The roof of a small quadcopter ties its posts together and carries an action camera.

Positions are from the aircraft's centre, x to the tail.

- Four 5 mm posts, tapped M3, at (-44.5, ±16.5) and (27.5, ±11).
- Two upright plates below hold the flight camera. Their tabs, 5 x 2 mm, come up at (-35.5, ±10.5). The roof presses on their shoulders and keeps them from rocking fore and aft.
- The action camera weighs 150 g and is tied on with cable ties 2.5 x 1 mm. At full thrust it presses down with 10 N.
- A rubber block stands behind, from x = 33.
- Quantity: 2,000 a year.

Ten newtons between posts 72 mm apart is a light load, so 2 mm phenolic laminate is enough. At mid-span the section is about 22 mm wide after the slot, and 10 x 72 / 4 = 180 N mm gives about 12 MPa. I rout it from sheet.

The outline follows the posts: 42 mm wide in front, 30.4 mm behind, drawn in by a long curve to about 27 mm between them. It ends at x = 31.7, short of the rubber block. Both ends are notched.

The camera plates' slots are 5.05 x 2.1 mm, with corners relieved to the sides so that their ends bear flat on the tabs. Two pairs of 2 mm slots, 5 and 7 mm long, pass the cable ties. A slot of 24 x 6 mm lies along the middle.

The part in build123d (millimetres):

```python
"""Top plate."""

import math
from build123d import *

PLATE_T = 2
M3_CLEAR = 3.2
FRONT_POST, REAR_POST = (-44.5, 16.5), (27.5, 11)
FRONT_EAR_R, REAR_EAR_R = 4.5, 4.2
TOP_SLOT_X, TOP_SLOT = -9, (24, 6)
TOP_TIES, TOP_TIE_W = [(13.5, 5.2, 5), (-35.5, 15, 7)], 2  # x, y and length of each pair of tie slots
CAMERA_W = 19
TAB_X, TAB_L, TAB_PLAY, TAB_RELIEF = -35.5, 5, (0.05, 0.1), 0.8  # play along and across
POSTS = [(x, side * y) for x, y in (FRONT_POST, REAR_POST) for side in (-1, 1)]
TAB_SLOTS = [(TAB_X, side * (CAMERA_W + PLATE_T) / 2) for side in (-1, 1)]


def outline(rounds):
    """A face bounded, anticlockwise, by arcs (x, y, r) and the tangents between them; a negative r is a hollow."""
    normals = []
    for (x0, y0, r0), (x1, y1, r1) in zip(rounds, rounds[1:] + rounds[:1]):
        angle = math.atan2(y1 - y0, x1 - x0) - math.acos((r0 - r1) / math.hypot(x1 - x0, y1 - y0))
        normals.append(Vector(math.cos(angle), math.sin(angle)))
    edges = []
    for k, (x, y, r) in enumerate(rounds):
        before, after, (x1, y1, r1) = normals[k - 1], normals[k], rounds[(k + 1) % len(rounds)]
        start, end = Vector(x, y) + before * r, Vector(x, y) + after * r
        edges += [Edge.make_tangent_arc(start, Vector(-before.Y, before.X), end), Edge.make_line(end, Vector(x1, y1) + after * r1)]
    return Face(Wire(edges))


def both_sides(half):
    """The rounds of a symmetric outline, from those of its +y half."""
    return half + [(x, -y, r) for x, y, r in reversed(half) if y]


def tab_slots():
    """The corners are relieved to the sides, so that the ends stay flat and bear on the tab."""
    length, width = TAB_L + TAB_PLAY[0], PLATE_T + TAB_PLAY[1]
    with Locations(*TAB_SLOTS):
        Rectangle(length, width, mode=Mode.SUBTRACT)
        with GridLocations(length - 2 * TAB_RELIEF, width, 2, 2):
            Circle(TAB_RELIEF, mode=Mode.SUBTRACT)


with BuildPart() as plate:
    with BuildSketch():
        add(outline(both_sides([(23, 4.6, -2), (*REAR_POST, REAR_EAR_R), (2, 133.6, -120), (*FRONT_POST, FRONT_EAR_R), (-43.5, 6, -3)])))
        with Locations((TOP_SLOT_X, 0)):
            SlotOverall(*TOP_SLOT, mode=Mode.SUBTRACT)
        for x, y, length in TOP_TIES:
            with Locations((x, y), (x, -y)):
                SlotOverall(length, TOP_TIE_W, mode=Mode.SUBTRACT)
        tab_slots()
    extrude(amount=PLATE_T)
    with Locations(*POSTS):
        Hole(M3_CLEAR / 2)

result = plate.part
```
